- Covers the upper part of an exoskeleton's telescopic link and the cable inside it.
- Datum: the joint axis above, the link's centreline, and the joint's face toward the wearer. Heights count outward.
- It moves with the link round a 98 mm barrel: 105 degrees one way, up to 30 the other. The side that opens should stay covered.
- Bar: top at 32.8 mm; two M3 screws come up through it, 69 mm from the axis, 7 each side.
- Arm: flank 16 mm off centre on the flexing side, with an M3 thread 63 mm from the axis, 13 high.
- The cable's loop reaches 61 mm high.
- Also inside: a cable post on the bar, 29 mm wide and 52 high, from 73.2 to 91 mm; and the sliding half's guide, 38 mm wide and 41 high, which comes as near as 94 mm to the axis.
- The next cover slides over it. Its mouth is 49 wide and 66.5 high inside, 117 to 227 mm from the axis; its lid's surface is at 5 mm.
- A 16 mm wide lock block passes through the outer face, from 115 mm onward.
- Knocks and wiping, indoors. 60 a year.

A curved, thin-walled shell at 60 a year doesn't repay a mould, so it is printed in PA12 with 1.5 mm walls and painted.

The straight part is 44 mm wide and 64 mm high, which leaves 2.5 mm to the sliding cover at each side and on top. It ends 235 mm from the axis, so 8 mm still overlap at full length.

A 17 mm window, open at the far end, starts at 114 mm and clears the lock block by 0.5 mm a side. The lower edge steps up to 5.6 mm to pass over the lid.

Near the joint the top is cut back to 51 mm radius, at least 2 mm off the barrel. A horn flares out on the side that opens during flexion; its wall ends 5 mm off the barrel. On the flexing side the cut runs straight, to clear the cover above at 105 degrees, and the wall ends 10 mm off the barrel. A fingertip fits in there, and at the knee's full flexion that wall comes within 5 mm of the thigh's cover: mark it as a pinch point.

Two feet inside stand on the bar and hold M3 inserts. A boss on the flexing side takes the arm's screw.

The model, in OpenSCAD:

```openscad
// Slotted cover A.
// For the right thigh and the left shank. Its horn follows the barrel on the side that opens as the joint flexes.

$fn = 96;
eps = 0.01;

ARM_Z = 1;
GUIDE_TOP = 33;
SLIDE_PLAY = 0.2;
BAR_TOP = GUIDE_TOP - SLIDE_PLAY;
TAIL_HALF = 16;
SLOT_COVER_SCREWS = [[-69, 7], [-69, -7]];
SKIRT_SCREW = [-63, 13];  // x, z
SKIRT_SEAT = 26;
COVER_WALL = 1.5;
RIM_Z = 5;
BARREL_R = 49;
SLOT_HALF = 22;
SLOT_TOP = 64;
SLOT_END = -235;
FLARE_X = -100;
FLARE_END = -32;
HORN_R = 115;
HEEL_R = 280;
EDGE_R = 6;
WINDOW_X = -114;
WINDOW_WIDTH = 17;
CLEARANCE_3 = 3.4;
INSERT_D = 4;
INSERT_DEPTH = 6.5;

module slot(a, b, width, z0, z1) {
    translate([0, 0, z0])
        linear_extrude(z1 - z0)
            hull()
                for (p = [a, b])
                    translate(p) circle(d = width);
}

// cylinder along -y, from y = -y0 to y = -y1
module skirt_round(d, y0, y1) {
    translate([SKIRT_SCREW[0], -y0, SKIRT_SCREW[1]])
        rotate([90, 0, 0])
            cylinder(d = d, h = y1 - y0);
}

// space beside a curved wall of the given radius, with the rounded top edge
module flare_side(radius, top, r, start, angle) {
    rotate([0, 0, start])
        rotate_extrude(angle = angle, $fn = 360)
            polygon(concat(
                [[0, -1], [radius, -1]],
                [for (i = [0:24]) let (a = i * 90 / 24)
                    [radius + r * (1 - cos(a)), top - r + r * sin(a)]],
                [[radius + r, top + 1], [0, top + 1]]
            ));
}

module slot_skin(wall) {
    half = SLOT_HALF - wall;
    top = SLOT_TOP - wall;
    r = EDGE_R - wall;

    // straight channel
    translate([SLOT_END - wall, 0, 0])
        rotate([90, 0, 90])
            linear_extrude(FLARE_X + 1 - SLOT_END + wall)
                hull() {
                    translate([-half, 0]) square([2 * half, 1]);
                    for (side = [-1, 1])
                        translate([side * (half - r), top - r]) circle(r);
                }

    // flare between horn and heel
    difference() {
        translate([FLARE_X, -35, 0])
            cube([FLARE_END + wall - FLARE_X, 85, top]);
        translate([FLARE_X, half + HORN_R + wall, 0])
            flare_side(HORN_R + wall, top, r, 265, 50);
        translate([FLARE_X, -half - HEEL_R - wall, 0])
            flare_side(HEEL_R + wall, top, r, 70, 25);
    }
}

module room() {
    difference() {
        slot_skin(COVER_WALL);
        for (p = SLOT_COVER_SCREWS)  // two feet that stand on the bar
            slot(p, [p[0], 6 * p[1]], 8, BAR_TOP, BAR_TOP + 8);
    }
}

module shell() {
    difference() {
        slot_skin(0);
        room();

        // barrel
        translate([0, 0, -1])
            cylinder(r = BARREL_R + 2, h = SLOT_TOP + 2, $fn = 360);
        translate([0, 0, -1])
            linear_extrude(SLOT_TOP + 2)
                polygon([[0, 60], [-39, 60], [-39, 0], [-BARREL_R - 2, 0], [-BARREL_R - 7, -40], [0, -40]]);

        // window
        translate([SLOT_END - 1, -WINDOW_WIDTH / 2, 50])
            cube([WINDOW_X - SLOT_END + 1, WINDOW_WIDTH, SLOT_TOP - 50 + 1]);

        // lower rim
        rotate([90, 0, 0])
            linear_extrude(80, center = true)
                polygon([
                    [0, -1], [0, ARM_Z], [FLARE_X + 2, ARM_Z],
                    [WINDOW_X + 2, RIM_Z + 0.6], [SLOT_END - 2, RIM_Z + 0.6], [SLOT_END - 2, -1]
                ]);
    }
}

difference() {
    union() {
        shell();
        skirt_round(8, TAIL_HALF, SKIRT_SEAT);
    }
    skirt_round(CLEARANCE_3, TAIL_HALF - eps, SKIRT_SEAT + eps);
    slot([-38, 35], [-54, 26], 3, SLOT_TOP - 8, SLOT_TOP + eps);
    for (p = SLOT_COVER_SCREWS)
        translate([p[0], p[1], BAR_TOP - eps])
            cylinder(d = INSERT_D, h = INSERT_DEPTH + eps);
}
```
